This is the rotating axis of a servo motor's encoder. It takes its motion from a plastic coupling piece and carries a code disc and a small magnet.

Distances run rearward from the front face of the first bearing.
- Two 688 bearings (8 x 16 x 5, inner ring 10.6 across) with a 3 mm spacer between their inner rings.
- Behind them a hub with a 7.98 mm bore is pressed on, from 13 to 18.8.
- A magnet 6 mm across and 2.5 thick, rear face at 18.8, is read by a sensor behind it. Its field must not be shorted.
- The coupling piece is 18 mm across, with its face at -4.05. Its slot is 4.2 wide and 3.5 deep, narrows to 3.95 between soft ribs, is open at one rim and closed 5.5 past the axis.
- The housing leaves 14 mm diameter from -1.5 to 0, and about 21 mm ahead of that.
- 3000 rpm, light loads; 12,000 a year.

Disc and bearings need one true journal, so the spindle is turned in one chucking and the journal is ground to 8.004 mm. That is a light press in the bearings and 0.024 mm tight in the hub. Stainless 303 doesn't rust and is nearly non-magnetic, so it leaves the magnet's field alone.

The first inner ring rests on a 10 mm shoulder, smaller than the ring's 10.6, so it touches nothing that stands still. A relief 1.1 mm wide lets the grinding wheel run out there.

In front is an 18 mm head, 1.5 thick, in the housing's wider room. Its tang is 4 mm wide, so the ribs grip it, and 3.5 high, with 0.8 mm bevels to find the slot. It stops 3 mm past the axis, so it enters one way only.

The rear end has a 6.1 mm pocket, 2.5 deep, in which the magnet is bonded flush. About 0.95 mm of wall remains round it, and 0.45 mm at the very rim, where the journal's end has a 0.5 mm bevel.

CAD program (build123d, mm):

```python
"""Encoder spindle. Origin at the root of its tang; its other end holds the magnet"""

from build123d import *

FLANGE_T = 18
FLANGE_SEAT = 2
LEAD_IN = 0.5
FRAME_L = 90
FRAME_Z = FLANGE_T + FLANGE_SEAT
REAR_BEARING, REAR_BEARING_Z = (35, 46.9, 60.1, 72, 17), 115
BRACKET_Z = FRAME_Z + FRAME_L
BRACKET_L = 29.5
ENCODER_PAD = 0.5
RELIEF = (1.1, 0.2)
SHAFT_END_Z = REAR_BEARING_Z + REAR_BEARING[4]
COUPLING_D, COUPLING_HEAD, TANG_W, TANG_H, SLIDER_L, END_PLAY = 18, 1.5, 4, 3.5, 8.6, 0.35
TANG_LEAD = 0.8
TANG_BACK = 3
SLIDER_Z = SHAFT_END_Z + COUPLING_HEAD + END_PLAY
ENCODER_Z = BRACKET_Z + BRACKET_L + ENCODER_PAD
SPINDLE_BEARING, SPINDLE_BEARING_AT = (8, 10.6, 13.4, 16, 5), 6.5  # 688ZZ
SPINDLE_AT = SLIDER_Z + SLIDER_L + END_PLAY - ENCODER_Z
SPINDLE_SHOULDER_D = 10
DISC_HUB_END = 25.3
COUNT_MAGNET = (6, 2.5)
MAGNET_SEAT_D = 6.1


def profile(points, plane=Plane.XZ):
    """A closed sketch through (u, v) or (u, v, corner radius)."""
    with BuildSketch(plane) as sketch:
        with BuildLine():
            Polyline([p[:2] for p in points], close=True)
        make_face()
        for u, v, radius in (p for p in points if len(p) > 2):
            fillet(sketch.vertices().sort_by_distance((u, v))[0], radius)
    return sketch.sketch


def ring_section(bore, outside, start, end, edge=0):
    """Half section of a plain ring; its edges are broken only if edge is given."""
    a, b = bore / 2, outside / 2
    if not edge:
        return profile([(a, start), (b, start), (b, end), (a, end)])
    return profile([(a + edge, start), (b - edge, start), (b, start + edge), (b, end - edge), (b - edge, end), (a + edge, end), (a, end - edge), (a, start + edge)])


def tang():
    """Along x on z = 0, from the rim to a little past the axis, with a lead-in on both flanks"""
    half = TANG_W / 2
    with BuildPart() as part:
        extrude(profile([(-half, 0), (half, 0), (half, TANG_H - TANG_LEAD), (half - TANG_LEAD, TANG_H), (TANG_LEAD - half, TANG_H), (-half, TANG_H - TANG_LEAD)], Plane.YZ.offset(-TANG_BACK)),
                amount=COUPLING_D, dir=(1, 0, 0))
        Cylinder(COUPLING_D / 2, 2 * TANG_H, mode=Mode.INTERSECT)
    return part.part


SPINDLE_SEAT, SPINDLE_L = SPINDLE_BEARING_AT - SPINDLE_AT, DISC_HUB_END - SPINDLE_AT

r, shoulder, journal = COUPLING_D / 2, SPINDLE_SHOULDER_D / 2, SPINDLE_BEARING[0] / 2 + 0.002
with BuildPart() as spindle:
    revolve(profile([(0, 0), (r, 0), (r, COUPLING_HEAD), (shoulder, COUPLING_HEAD), (shoulder, SPINDLE_SEAT), (journal, SPINDLE_SEAT),
                     (journal, SPINDLE_L - LEAD_IN), (journal - LEAD_IN, SPINDLE_L), (0, SPINDLE_L)]), Axis.Z)
    revolve(ring_section(2 * (journal - RELIEF[1]), COUPLING_D, SPINDLE_SEAT, SPINDLE_SEAT + RELIEF[0]), Axis.Z, mode=Mode.SUBTRACT)
    with Locations((0, 0, SPINDLE_L)):
        Hole(MAGNET_SEAT_D / 2, COUNT_MAGNET[1])
    with Locations(Plane((0, 0, 0), x_dir=(0, 1, 0), z_dir=(0, 0, -1))):
        add(tang())

result = spindle.part
```
